This piece links a printer's build plate to its arm, and slides out by hand with the job. z is from the build face, y backward from the plate's middle.

The plate offers a flat 38 x 35, R6, at z 18, with M4 threads 8.5 deep at x ±11. The arm's socket runs from y -21 to 31. Its lips are 46 apart up to z 59.5, then open at 45° to 69 at z 71; its roof at z 91.7. A 6 mm pin stands 10 out of its end at z 77. An M8 stud presses down at y 0 with 900 N. A 3.04 end plate closes the front, flush with the arm: M4 at x -26, z 77, M3 at x 26, z 70.5 and 83.5.

Peel is 300 N; a stalled lift pushes up with 1350 N, 100 mm off centre. 300 a year.

The head must seat itself under load and still come out by hand. Its top is a dovetail, 67 mm wide, that rests on the socket's 45° flanks alone, with 1 mm free at the sides and above. Stud and peel both push it deeper into this vee. The end that enters first has a 2.5 mm chamfer to find the socket, and a 9 mm hole, 11 deep, for the pin.

Below, the shank grows from the plate's 38 x 35 to 41 x 48, and passes the lips with 2.5 mm on each side. At its foot the worst push gives 1350 x 100 / (35 x 38² / 6) = 16 MPa, which is little for 6061. The two M4 screws are the weak spot: the plate tips about the shank's edge, 19 mm from the middle, and the far screw, 30 mm from that edge, takes up to 1350 x 81 / 30 = 3.6 kN. In stainless A2-70 it yields at 3.95 kN, so the joint sets the shank's width, and the screws must be of class 80, which yield at 5.3 kN.

The M4 heads sit deep, at z 56, so 45 mm screws reach 7 mm into the plate. Their bores start 7 mm from the middle, clear of the stud.

It is milled from 6061 and anodised.

The part in FreeCAD (millimetres):

```python
"""Head neck."""

import math

import FreeCAD as App
import Part
from FreeCAD import Vector

BACK = Vector(0, 1, 0)
FRONT = Vector(0, -1, 0)
DOWN = Vector(0, 0, -1)
SIDES = (-1, 1)


def pair(x, *rows):
    """Places at -x and +x in each row."""
    return [(s * x, v) for v in rows for s in SIDES]


PITCH = {3: 0.5, 4: 0.7, 5: 0.8, 6: 1, 8: 1.25, 10: 1.5}
CLEAR = {3: 3.4, 4: 4.5, 5: 5.5, 6: 6.6, 8: 9, 10: 11}
CBORE = {3: (6.2, 3.5), 4: (8, 4.5), 5: (9.5, 5.5), 6: (11, 6.5)}
RIDGE_H = 11
PEDESTAL = 7
PLATE_H = RIDGE_H + PEDESTAL
NECK_W, NECK_D, NECK_R, NECK_TOP, NECK_SCREWS, NECK_SEAT = 38, 35, 6, 62.5, pair(11, 0), 56
ARM_FRONT = -21
ARM_POCKET = 31
DOVETAIL = [(26, NECK_TOP), (33.5, 70), (33.5, 83.5), (26.3, 90.7)]
END_T = 3.04
END_SCREWS = [(-26, 77), (26, 83.5), (26, 70.5)]
HEAD_LEAD_IN = 2.5
KEY_Z, KEY_L = 77, ARM_POCKET + ARM_FRONT  # a pin in the socket stops a head that is put in back to front with its plate over the field
NECK_FACE = ARM_FRONT + END_T
NECK_ROOT, NECK_ROOT_Y = (NECK_W + 3, ARM_POCKET - NECK_FACE - 0.8, NECK_R), (NECK_FACE + ARM_POCKET) / 2
ARM_R = 5


def drill(points, way, d, depth):
    return [Part.makeCylinder(d / 2, depth, Vector(*p), way) for p in points]


def tap(points, way, d, depth):
    """A blind thread; the drill goes three pitches deeper."""
    return drill(points, way, d, depth) + drill(points, way, d - PITCH[d], depth + 3 * PITCH[d])


def counterbore(points, way, d, depth, head=None):
    return drill(points, way, CLEAR[d], depth) + drill(points, way, CBORE[d][0], head or CBORE[d][1])


def on_y(y, places):
    return [(x, y, z) for x, z in places]


def on_z(z, places):
    return [(x, y, z) for x, y in places]


def both_halves(half):
    return [*half, *[(-x, z) for x, z in reversed(half)]]


def rounded_rectangle(w, d, r, y, z):
    """A wire at height z, centred on (0, y)."""
    a, b = w / 2, d / 2
    k = r * (1 - math.sqrt(0.5))

    def line(*points):
        return Part.LineSegment(*[Vector(u, y + v, z) for u, v in points]).toShape()

    def arc(*points):
        return Part.Arc(*[Vector(u, y + v, z) for u, v in points]).toShape()

    return Part.Wire([
        line((-a + r, -b), (a - r, -b)),
        arc((a - r, -b), (a - k, -b + k), (a, -b + r)),
        line((a, -b + r), (a, b - r)),
        arc((a, b - r), (a - k, b - k), (a - r, b)),
        line((a - r, b), (-a + r, b)),
        arc((-a + r, b), (-a + k, b - k), (-a, b - r)),
        line((-a, b - r), (-a, -b + r)),
        arc((-a, -b + r), (-a + k, -b + k), (-a + r, -b)),
    ])


def dovetail():
    points = [Vector(*p) for p in on_y(NECK_FACE, both_halves(DOVETAIL))]
    section = Part.Face(Part.makePolygon(points + points[:1]))
    bar = section.extrude(BACK * (ARM_POCKET - NECK_FACE))
    # the long edges, except the two at the bottom
    long_edges = [
        e for e in bar.Edges
        if abs(e.CenterOfMass.y - NECK_ROOT_Y) < 0.01 and e.CenterOfMass.z > NECK_TOP + 0.1
    ]
    bar = bar.makeFillet(ARM_R, long_edges)
    # the rim of the back face, except its bottom edge
    rim = [
        e for e in bar.Edges
        if e.CenterOfMass.y > ARM_POCKET - 0.01 and e.CenterOfMass.z > NECK_TOP + 0.1
    ]
    return bar.makeChamfer(HEAD_LEAD_IN, rim)


root = Part.makeLoft(
    [
        rounded_rectangle(NECK_W, NECK_D, NECK_R, 0, PLATE_H),
        rounded_rectangle(*NECK_ROOT, NECK_ROOT_Y, NECK_TOP),
    ],
    True,
    True,
)
neck = dovetail().fuse(root).removeSplitter()

top = DOVETAIL[-1][1]
holes = counterbore(on_z(top, NECK_SCREWS), DOWN, 4, top, top - NECK_SEAT)
holes += tap(on_y(NECK_FACE, END_SCREWS[:1]), BACK, 4, 9)
holes += tap(on_y(NECK_FACE, END_SCREWS[1:]), BACK, 3, 8)
holes += drill([(0, ARM_POCKET, KEY_Z)], FRONT, 9, KEY_L + 1)
for hole in holes:
    neck = neck.cut(hole)

result = neck
Part.show(result)
```
